- Seals a hinged door round the front of a nitrogen-swept electrical box.
- Sits on a flat steel jamb, 15 mm wide, in an opening of 535 × 611 mm.
- The shut door leaves 3 mm between its folded edge and the jamb. That edge is 1.5 mm thick and runs 2 mm inside the opening.
- A quarter-turn latch, worked by hand, draws the door in; three hinges hold the other side.
- Room air with traces of alcohol and stripper vapour.
- Needed: 24 a year.

The door's edge is a thin line, so the seal has to be soft enough for it to sink in under hand force. I take closed-cell EPDM foam, which stands the vapours, 4.5 mm thick: shut to 3 mm it is squeezed by a third, which takes up small errors in door and jamb. The cells must be closed, or gas would leak through the foam itself.

It is a single ring, 535 × 611 mm outside and 9 mm wide, laser-cut from sheet and bonded to the jamb. One piece has no butt joints at the corners, where strips would leak. The door's edge lands 2 to 3.5 mm from the outside, so 5.5 mm of foam is left inside it if the door hangs slightly off. The inner corners have a 3 mm radius.

CAD program (CadQuery, mm):

```python
"""Upper gasket."""

import cadquery as cq

TUBE = 38
HEIGHT = 2280
LINTEL_Z = 1593
HEAD_Z = LINTEL_Z + TUBE
TOP_Z = HEIGHT - TUBE
GASKET_W = 9
GASKET_T = 4.5
HEAD_MULLION_W, FASCIA_X = 84, 577

w, h = FASCIA_X - HEAD_MULLION_W / 2, TOP_Z - HEAD_Z

opening = (
    cq.Workplane("XY")
    .rect(w - 2 * GASKET_W, h - 2 * GASKET_W)
    .extrude(GASKET_T)
    .edges("|Z")
    .fillet(3)
)

result = cq.Workplane("XY").rect(w, h).extrude(GASKET_T).cut(opening)
```
